A lock case sits in an opening of a cabinet door, its rim outside on a rubber seal. Something inside must pull it tight. Positions count from the case's centre and from the inner face of the door's 1.21 mm skin.

- **Case:** body 26 x 110 mm. Its flat back stands 22.19 mm behind the skin when the seal is pressed correctly, from 2 to 1.6 mm. It has M3 threads 51 mm above and below centre.
- **Seal:** outside the skin, between 13 and 16 mm from the centreline on both long sides. Pressing it takes an estimated 500 N.
- **Spindle sleeve:** 15.8 mm in diameter, coming out of the case's back 34 mm above centre.
- **Room:** window rubber 24 mm to one side of the centreline, a door lip 30 mm to the other.
- **Surroundings:** dry nitrogen, no paint.
- **Quantity:** 1,200 a year.

The seal should end up at 1.6 mm however hard the screws are turned. A U-shaped bridge does that: its legs stand on the skin and are 22.19 mm high inside, so its web lands on the case just when the seal is right. After that, more torque only presses metal on metal.

It is laser-cut and folded from 1.9 mm 304, which needs no coating in the chamber.

- **Width:** 34 mm. The legs then bear from 15.1 to 17 mm off the centreline, behind the seal's outer edge, so the thin skin is backed close to where the rubber pushes. The inside bends begin at 13.2 mm, so the 26 mm case back lies on flat web. The window rubber is 7 mm away.
- **Length:** 110 mm, the full height of the case, so the seal's long sides are backed along the whole case.
- **Holes:** two of 3.4 mm for the M3 screws, and one of 17 mm that clears the sleeve by 0.6 mm all round.

The part in FreeCAD (millimetres):

```python
"""Lock clamp. Its legs bear on the door's skin along the seal's long sides; its web meets the case when the seal is squeezed.
Here z = 0 is the web's outer face, and the legs meet the skin's inner face at z = 24.09; y points up the door from the case's centre."""

import FreeCAD as App
import Part
from FreeCAD import Vector

T = 1.21
CASE_H = 110
CASE_D = 25
LOCK_OFF = 1.6
SPINDLE_Y = 34
SLEEVE_D = 16
CLAMP_W = 34
CLAMP_T = 1.9
CLAMP_SCREWS = (-51, 51)


def rounded_block(width, length, z, height, r):
    """A block centred in x and y, with its two long bottom edges rounded."""
    block = Part.makeBox(width, length, height, Vector(-width / 2, -length / 2, z))
    edges = [e for e in block.Edges
             if abs(e.CenterOfMass.z - z) < 1e-6 and abs(e.CenterOfMass.y) < 1e-6]
    return block.makeFillet(r, edges)


def channel(width, depth, length, t):
    """A channel on its back."""
    outer = rounded_block(width, length, 0, depth, 2 * t)
    inner = rounded_block(width - 2 * t, length + 2, t, depth, t)
    return outer.cut(inner)


def hole(y, r):
    """A cutter through the web."""
    return Part.makeCylinder(r, CLAMP_T + 2, Vector(0, y, -1))


p = channel(CLAMP_W, CLAMP_T + CASE_D - LOCK_OFF - T, CASE_H, CLAMP_T)
for y in CLAMP_SCREWS:
    p = p.cut(hole(y, 3.4 / 2))
p = p.cut(hole(SPINDLE_Y, SLEEVE_D / 2 + 0.5))

result = p
Part.show(result)
```
